- Keeps a gripper's neck bearing in the wrist of a robot arm while the gripper rolls endlessly. One each, 150 a year.
- Datum: the roll axis on the wrist's front face.
- The wrist is 54 mm square there, with its corners cut by 2. It has M3 threads 6.5 deep at ±20.5, ±20.5.
- The bearing is a 6806 (30 x 42 x 7), flush with the face. Its outer ring shows metal from 38.4 to 42 mm across; inside that lie the seal and the turning inner ring.
- The neck in front of it is 34 across and turns.
- Load: a hanging gripper with 6.8 kg pulls the bearing outward with about 77 N, plus jolts.
- Outdoors.

The bearing is flush with the wrist's face, so a flat plate is enough to hold it, and a laser cuts that from 6061 sheet. No step or register is needed.

The hole decides the part. At 39 mm it covers the outer ring by 1.5 mm all round and stays clear of seal and inner ring. The turning neck has 2.5 mm of air.

The pull of 77 N spreads over four M3 screws, about 19 N each, so 1.5 mm of thickness does. It also leaves an M3 x 6 screw 4.5 mm of thread. The outline is the wrist's own, 54 mm square with 2 mm corners, so no edge stands out to catch on things. The screws pass through 3.4 mm holes, and the plate needn't be centred closely.

The part in OpenSCAD (millimetres):

```openscad
// Neck ring. Keeps the neck's bearing in the wrist block.

$fn = 96;

CLEAR_3 = 3.4;
HAND_R = 27;
NECK_RING_T = 1.5;
NECK_RING_SCREWS = [for (u = [-20.5, 20.5], v = [-20.5, 20.5]) [u, v]];

module discs(d, points = [[0, 0]]) {
    for (p = points)
        translate(p) circle(d = d);
}

module hand_outline(corner = 2) {
    side = 2 * HAND_R;
    hull() {
        square([side, side - 2 * corner], center = true);
        square([side - 2 * corner, side], center = true);
    }
}

module ring() {
    linear_extrude(NECK_RING_T)
        difference() {
            hand_outline();
            discs(39);
            discs(CLEAR_3, NECK_RING_SCREWS);
        }
}

ring();
```
